In a drone's leg drive, a stainless M5 x 0.8 screw moves this nut 26.4 mm, and the nut swings the leg. Measured sideways from the screw's axis, two lever forks on the leg lie from 5.2 to 11 mm on each side, with 5.1 mm slots. Housing guides with 5.1 mm slots follow from 11.5 to 17 mm, where side plates close them. The guides must keep the nut from turning and take the levers' upward push. A hard landing presses 450 N on each side at the levers, 25 degrees off the screw's line, so 0.81 kN goes along the screw. It runs oiled, with some dust, and 400 are needed every year.

Nut and pegs in one piece avoid two joints at the most loaded spot. Brass runs well on a stainless screw and turns quickly. The body is 10 mm across and 10 mm wide, which just passes between the levers with 0.2 mm a side. The M5 thread crosses it and has at least 8.7 mm of metal along its length, some ten turns.

The pegs are 5 mm, for 0.1 mm of play in the slots, and measure 33 mm over their ends. They run through the levers into the guides and stop 0.5 mm short of the side plates. In a hard landing the lever and guide forces bend a peg's root with about 1.7 N m. Over 12.3 mm³ that is 140 MPa, roughly half the yield of hard-drawn brass bar. Chamfers of 0.4 mm lead the pegs into their slots.

CAD program (OpenSCAD, mm):

```openscad
// Cross piece. The screw runs along x through the origin; the pegs lie along z, which is sideways in the leg drive.

$fn = 96;

LEAD_IN = 0.4;
SCREW_D = 5;
NUT_D = 10;
NUT_W = 10;
PEG_D = 5;
PEG_SPAN = 33;

eps = 0.01;

peg = PEG_D / 2;
half = PEG_SPAN / 2;

module profile() {
    polygon([
        [0, -half],
        [peg - LEAD_IN, -half],
        [peg, -half + LEAD_IN],
        [peg, -NUT_W / 2],
        [NUT_D / 2, -NUT_W / 2],
        [NUT_D / 2, NUT_W / 2],
        [peg, NUT_W / 2],
        [peg, half - LEAD_IN],
        [peg - LEAD_IN, half],
        [0, half]
    ]);
}

difference() {
    rotate_extrude() profile();
    rotate([0, 90, 0])
        cylinder(d = SCREW_D, h = NUT_D + 2 * eps, center = true);  // M5
}
```
